- Shapes the spray of a charged paint head: one air supply atomizes, a second flattens the jet into a fan 200 to 600 mm wide at about 300 mm.
- Datum: the plane where the cap's rear face sits; distances run forward.
- Seat: a male cone, 20 degrees a side, 21.2 mm at the datum and 19.0 at 3 mm. Atomizing air comes inside it, fan air outside.
- Retaining nut: 38.4 mm bore, with a shoulder at 2.5 mm that clamps the cap; its opening is 34.4 mm.
- Fluid tip: 11 mm at 4 mm, tapering to 3.2 mm at 12, ending at 16.5.
- A charged wire reaches 25 mm and needs guarding from knocks.
- Fan angle is set by hand and must stay put while the nut is tightened.
- Both airs together: 30 Nm3/h at most, supply 6 bar.
- Solvent, frequent cleaning.

Everything here is centred on the fluid tip, so the cap is turned from acetal bar, which also insulates. Inside, a matching 20 degree taper sits on the cone. It centres the cap, parts the two airs and grips before the nut is tight, which holds the fan's angle. A 38 mm collar takes the clamping.

The front face is at 16 mm, so the tip stands 0.5 mm proud. A 4.4 mm hole round the 3.2 mm tip leaves a 7.2 mm2 ring for atomizing air, and ten 0.6 mm holes surround it.

Two horns reach 25 mm, level with the wire's end. Each is fed by a 2.5 mm way and has two 1.4 mm jets, aimed inward and 25 degrees forward, which meet the spray 5 and 8 mm beyond the tip. Total outlet is 16 mm2, and such openings pass about 0.8 of the ideal flow, so 30 Nm3/h needs about 2.5 bar here, of the 6 supplied. Fan width remains to be tested.

The cone beside the horns is milled, and the jets are drilled in a jig.

The model, in FreeCAD:

```python
"""Air cap. The brief's datum is the plane z = -35, and forward is toward -z."""

import math

import FreeCAD as App
import Part
from FreeCAD import Vector

AIR_CAP_D = 34
AIR_CAP_RIM = -42
AIR_CAP_FACE_D = 16
AIR_CAP_FACE = -51
HORN_IN, HORN_TIP, HORN_W, HORN_DRAFT = 10.3, -60, 5, 8
NOSE_THREAD = 40
AIR_CAP_SEAT = -35
AIR_CAP_COLLAR = -37.5
SEAT_TAPER = 20
AIR_CAP_TAPER_D = 21.2
EDGE = 0.3


def sin(angle):
    return math.sin(math.radians(angle))


def cos(angle):
    return math.cos(math.radians(angle))


def tan(angle):
    return math.tan(math.radians(angle))


def point_of(d, angle=118):
    """Height of a drill's point."""
    return d / 2 / tan(angle / 2)


def turn(points):
    """Solid turned about Z from a closed outline of (diameter, z) points."""
    corners = [Vector(d / 2, 0, z) for d, z in points]
    section = Part.Face(Part.makePolygon(corners + corners[:1]))
    return section.revolve(Vector(0, 0, 0), Vector(0, 0, 1), 360)


def bore(at, along, d, depth, lead=0):
    hole = turn([(d, -lead), (d, depth), (0, depth + point_of(d)), (0, -lead)])
    hole.Placement = App.Placement(at, App.Rotation(Vector(0, 0, 1), along))
    return hole


def axial(count, r, z, way, d, depth, start=0):
    angles = [start + 360 * k / count for k in range(count)]
    return [bore(Vector(r * cos(a), r * sin(a), z), Vector(0, 0, way), d, depth) for a in angles]


def on_cap_taper(z):
    return AIR_CAP_TAPER_D + 2 * (z - AIR_CAP_SEAT) * tan(SEAT_TAPER), z


RETAINER_BORE = NOSE_THREAD - 1.6
COLLAR_D = RETAINER_BORE - 0.4
HORN_BEVEL_Z, HORN_WAY_X, JET_ANGLE = -55.5, 13.3, 25
AIR_CAP = [
    # outside, z rising
    (31, HORN_TIP),
    (AIR_CAP_D, AIR_CAP_RIM),
    (AIR_CAP_D, AIR_CAP_COLLAR),
    (COLLAR_D - 2 * EDGE, AIR_CAP_COLLAR),
    (COLLAR_D, AIR_CAP_COLLAR + EDGE),
    (COLLAR_D, AIR_CAP_SEAT - EDGE),
    (COLLAR_D - 2 * EDGE, AIR_CAP_SEAT),
    # inside, z falling
    on_cap_taper(AIR_CAP_SEAT),
    on_cap_taper(-41),
    (10, -48.5),
    (4.4, -48.5),
    (4.4, AIR_CAP_FACE),
    (2 * HORN_IN, AIR_CAP_FACE),
    (2 * HORN_IN, HORN_BEVEL_Z),
    (25.6, HORN_TIP),
]
AIR_CAP_WAYS = [
    *axial(2, HORN_WAY_X, AIR_CAP_SEAT, -1, 2.5, AIR_CAP_SEAT - HORN_BEVEL_Z + 0.5),
    *[bore(Vector(side * HORN_IN, 0, z), Vector(side * cos(JET_ANGLE), 0, sin(JET_ANGLE)), 1.4, 2.6, lead=0.8) for side in (1, -1) for z in (-51.8, -54.4)],
    *[hole for count, r, start in ((6, 3.3, 0), (2, 4.5, 0), (2, 4.2, 90)) for hole in axial(count, r, AIR_CAP_FACE, 1, 0.6, 2.8, start)],
]


def horn_half_width(z):
    return HORN_W / 2 + (z - HORN_TIP) * tan(HORN_DRAFT)


def beside_horns(side):
    outline = [
        (horn_half_width(HORN_TIP - 1), HORN_TIP - 1),
        (AIR_CAP_D, HORN_TIP - 1),
        (AIR_CAP_D, AIR_CAP_RIM),
        (horn_half_width(AIR_CAP_RIM), AIR_CAP_RIM),
    ]
    corners = [Vector(-AIR_CAP_D, side * y, z) for y, z in outline]
    block = Part.Face(Part.makePolygon(corners + corners[:1])).extrude(Vector(2 * AIR_CAP_D, 0, 0))
    front = Part.makeCone(AIR_CAP_FACE_D / 2, AIR_CAP_D / 2, AIR_CAP_RIM - AIR_CAP_FACE, Vector(0, 0, AIR_CAP_FACE))
    return block.cut(front)


cap = turn(AIR_CAP)
for side in (1, -1):
    cap = cap.cut(beside_horns(side))
cap = cap.removeSplitter()
for way in AIR_CAP_WAYS:
    cap = cap.cut(way)

result = cap.removeSplitter()
Part.show(result)
```
